Each sugar bin of a vending machine needs a loose cover against dust and drips. The bin is rotationally moulded plastic with an upright neck, 110 mm across outside and 22 mm high, whose top edge is rounded to 6 mm; moulded necks vary by about a millimetre. Staff lift the cover off by hand at every refill and wash it, there is one on each of four bins, and so 1,200 are made a year.

A lid that is handled at every refill should need no latch and have no seam that holds sugar. I spin it from 1.2 mm stainless 304 as a flat disc with a 14 mm skirt, in one piece and polished. It weighs about 150 g, enough to stay put on a standing bin.

The skirt is 113 mm across inside, 1.5 mm clear of the neck all round. That takes up the spread of moulded necks, so any lid fits any bin. The inside corner has a radius of 1.5 mm, smaller than the neck's 6 mm edge, so the disc rests flat on the rim and the corner doesn't ride up.

The fit keeps out dust and drips but isn't airtight. Sugar that stands for weeks in damp air may cake.

CAD program (build123d, mm):

```python
"""Bin lid, drawn upside down: the disc's inner face, which rests on the neck, is on z = 0, and the skirt points up."""

import math
from build123d import *

THIN = 1.21
BIN_MOUTH = 110
Z = Vector(0, 0, 1)


def bent_line(corners, radii, shift=0):
    """The edges of a line with rounded corners, shifted to its left."""
    points = [Vector(*c) for c in corners]
    ways = [(b - a).normalized() for a, b in zip(points, points[1:])]
    edges, last = [], points[0] + Z.cross(ways[0]) * shift
    for corner, r, before, after in zip(points[1:], radii, ways, ways[1:]):
        reach = r * math.tan(math.radians(before.get_angle(after)) / 2)
        start, end = corner - before * reach + Z.cross(before) * shift, corner + after * reach + Z.cross(after) * shift
        edges += [Edge.make_line(last, start), Edge.make_tangent_arc(start, before, end)]
        last = end
    return edges + [Edge.make_line(last, points[-1] + Z.cross(ways[-1]) * shift)]


def left_turns(corners):
    points = [Vector(*c) for c in corners]
    return [(b - a).cross(c - b).Z > 0 for a, b, c in zip(points, points[1:], points[2:])]


def strip(corners, t, inside=None):
    """The section of bent sheet: the metal lies left of the line; the inside radii are one thickness unless given."""
    radii = [r + t * left for r, left in zip(inside or [t] * len(corners), left_turns(corners))]
    near, far = bent_line(corners, radii), bent_line(corners, radii, t)
    return upward(Face(Wire([*near, Edge.make_line(near[-1] @ 1, far[-1] @ 1), *far, Edge.make_line(far[0] @ 0, near[0] @ 0)])))


def upward(face):
    return face if face.normal_at().Z > 0 else -face


BIN_LID_LINE = [(0, 0), (BIN_MOUTH / 2 + 1.5, 0), (BIN_MOUTH / 2 + 1.5, 14)], [1.5]


def spun(line):
    corners, radii = line
    revolve(Plane.XZ * strip(corners[::-1], THIN, radii[::-1]), Axis.Z)


with BuildPart() as part:
    spun(BIN_LID_LINE)

result = part.part
```
